On an indoor research vehicle, a deck with an animal's seat stands on a single steel post that must lift out for service. Design what receives the post. It is welded upright on a steel box tube 50 mm wide, whose top is the datum. The post is 33.7 mm in diameter, stands on that datum and ends in a plate whose underside is 128 mm up. A cover with a 44 mm round opening surrounds the place 95 mm up. An 8 mm pin enters from the front, 110 mm up, passes into the post and pulls it tight. A handler leaning on the deck puts 96 N m of bending on the post. Five are needed a year.

The post must slide by hand yet not rock, so I bore the socket to 34 mm, 0.3 mm over the post. The pin takes up that play.

A 40 mm outside leaves a 3 mm wall, 2 mm of room all round in the cover's opening and 5 mm each side on the box tube for the weld. Bending at the foot, where the bore's chamfer leaves 2 mm of wall, is 96,000 / 2,161 mm³ = 44 MPa, low for S355, which also welds readily to the frame.

The length is 122 mm. That guides the post over nearly all its height and stops 6 mm short of the plate, so the post stands on the box tube and not on the socket's rim. Both ends of the bore have a 1 mm chamfer; the upper one leads the post in. One 8.2 mm hole goes through the front wall only, 12 mm below the top, where the bending is small. It is made from tube, bored on the lathe, and the bore is kept free of paint.

The part in FreeCAD (millimetres):

```python
"""Seat socket."""

import FreeCAD as App
import Part
from FreeCAD import Vector

Y = Vector(0, 1, 0)
TUBE = 25
RAIL_Z = 253.5
RAIL_TOP = RAIL_Z + TUBE / 2
SOCKET_D = 40
SOCKET_WALL = 3
SOCKET_TOP = 388
PIN_Z = 376
SOCKET_BORE = SOCKET_D - 2 * SOCKET_WALL  # bored; the post is turned 0.3 under it, and both are left free of paint

height = SOCKET_TOP - RAIL_TOP
bore = SOCKET_BORE / 2
bevel = 1

piece = Part.makeCylinder(SOCKET_D / 2, height)
piece = piece.cut(Part.makeCylinder(bore, height))

# The bore is chamfered at both ends; the outside stays sharp
piece = piece.cut(Part.makeCone(bore + bevel, bore, bevel))
piece = piece.cut(Part.makeCone(bore, bore + bevel, bevel, Vector(0, 0, height - bevel)))

# Pin hole, through one wall only
spot = Vector(0, -SOCKET_D / 2, PIN_Z - RAIL_TOP)
piece = piece.cut(Part.makeCylinder(8.2 / 2, SOCKET_WALL + 1, spot, Y))

result = piece
Part.show(result)
```
